- Job: hold up the back of a desk fan on its left side, with the foot well behind the housing so that a push on the fan's head does not tip it.
- Datum: centre of the fin's root, on the housing's shoulder. The peg line through it is splayed 45° from upright, to the left.
- Shoulder: flat, an oval of 12.2 x 15.9 mm, long way front to back, its middle 0.3 mm in front of the datum.
- Fin on the shoulder, 7 mm long: 4.6 mm thick and 10 mm front to back at its root. Its rear edge is nearly straight; its front edge slopes back by 40°. The leg is pushed on along the peg line.
- Foot: 39.4 mm from the datum along a line raked back 40° from the peg line; underside level with the desk, for a Ø6 mm pad.
- Load: about 4 N upward at the foot.
- The housing is ABS, and the joint is never undone. 200,000 a year.

A round leg of 12 mm, cut across at 40°, gives very nearly the 12.2 x 15.9 mm oval of the shoulder, so the leg is a plain cone along its own raked line. It tapers 3° a side to about 8 mm at the foot.

It is moulded in ABS, to be cemented to the ABS housing. The fin's front edge slopes at the same 40° as the leg. The mortise therefore has one side along the leg and narrows from the other, so its core pulls straight out along the leg's axis and the mould needs no slide. The mortise is 7.5 mm deep with 0.15 mm of play in all, which lets the shoulder close.

The foot stands 33 mm out and back from the shoulder, so 4 N bends the root with about 130 N mm. A hollow leg bears that: a core of 4.4 to 3.2 mm ends 4.5 mm short of the foot. The sole is cut level with the desk.

CAD program (FreeCAD, mm):

```python
"""Rear leg left. The origin is the datum; z runs up the leg's own raked line, 40° off the peg line, and y toward the front."""

from math import atan2, cos, pi, radians, sin, tan

import FreeCAD as App
import Part
from FreeCAD import Vector


def slope(angle):
    return tan(radians(angle))


DRAFT = 1
PLAY = 0.15
FRAME_R = 100
LEG_AT = 37
LEG_SPLAY = 28
LEG_L = 26
LEG_D = 12
SOLE_R = 1.2
COLLAR = 0.8
PEG_T = 4.6
PEG_L = 7
SLIDES_AT = 45  # the peg line's splay from upright; the housing's side cores draw along it
REAR_AT, REAR_COLLAR, RAKE, REAR_TAPER, FIN_W = 35, 0.4, 40, 3, 10  # the rear pair rakes back against a push on the head


def drop(at, splay, length):
    """How far below the frame's centre a leg reaches, at a length from its root."""
    return FRAME_R * cos(radians(at)) + length * cos(radians(splay))


REAR_L = (
    (drop(LEG_AT, LEG_SPLAY, COLLAR + LEG_L) - drop(REAR_AT, SLIDES_AT, REAR_COLLAR))
    / cos(radians(SLIDES_AT))
    / cos(radians(RAKE))
)


def rounded_rect(width, height, radius, centre):
    x, y = width / 2 - radius, height / 2 - radius
    corners = [(-x, -y, 180), (x, -y, 270), (x, y, 0), (-x, y, 90)]
    arcs = [
        Part.makeCircle(radius, centre + Vector(cx, cy, 0), Vector(0, 0, 1), start, start + 90)
        for cx, cy, start in corners
    ]
    edges = []
    for arc, following in zip(arcs, arcs[1:] + arcs[:1]):
        edges += [arc, Part.makeLine(arc.Vertexes[-1].Point, following.Vertexes[0].Point)]
    return Part.Wire(edges)


def fin(side, play, length):
    """A rear leg's tenon, or its mortise: its cheeks take the cement, and its front edge follows the rake"""
    sections = []
    for depth in (0, length):
        lost, lean = depth * slope(RAKE), 2 * depth * slope(DRAFT)
        sections.append(
            rounded_rect(
                PEG_T + play - lean,
                FIN_W + play - lean - lost,
                1,
                Vector(0, side * lost / 2, -depth),
            )
        )
    return Part.makeLoft(sections, True)


side = -1

shoulder = App.Placement(Vector(0, 0, 0), App.Rotation(Vector(1, 0, 0), -side * RAKE))
sole = App.Placement(
    Vector(0, 0, -REAR_L),
    shoulder.Rotation * App.Rotation(Vector(0, 1, 0), SLIDES_AT),
)
past = REAR_L + LEG_D

above = Part.makeBox(60, 60, 40, Vector(-30, -30, 0))
above.Placement = shoulder
below = Part.makeBox(60, 60, 40, Vector(-30, -30, -40))
below.Placement = sole
mortise = fin(side, PLAY, PEG_L + 0.5)
mortise.Placement = shoulder

# the bore's blind end is rounded at radius 1, tangent to its floor and its wall
bore_end = 4.5 - REAR_L
bore_lean = atan2(2.2 - 1.6, -2 - bore_end)
setback = tan(pi / 4 - bore_lean / 2)
corner = Vector(1.6, 0, bore_end)
on_floor = corner - Vector(setback, 0, 0)
on_wall = corner + Vector(setback * sin(bore_lean), 0, setback * cos(bore_lean))
centre = on_floor + Vector(0, 0, 1)
middle = centre + (corner - centre).normalize()
bore_profile = Part.Wire(
    [
        Part.makeLine(Vector(0, 0, -2), Vector(2.2, 0, -2)),
        Part.makeLine(Vector(2.2, 0, -2), on_wall),
        Part.Arc(on_wall, middle, on_floor).toShape(),
        Part.makeLine(on_floor, Vector(0, 0, bore_end)),
        Part.makeLine(Vector(0, 0, bore_end), Vector(0, 0, -2)),
    ]
)
bore = Part.Face(bore_profile).revolve(Vector(0, 0, 0), Vector(0, 0, 1), 360)

leg = Part.makeCone(
    LEG_D / 2 - past * slope(REAR_TAPER),
    LEG_D / 2 + LEG_D * slope(REAR_TAPER),
    past + LEG_D,
    Vector(0, 0, -past),
)
leg = leg.cut(above).cut(below)
sole_face = min(leg.Faces, key=lambda face: face.CenterOfMass.z)
leg = leg.makeFillet(SOLE_R / 2, sole_face.Edges)
leg = leg.cut(mortise).cut(bore)

result = leg
Part.show(result)
```
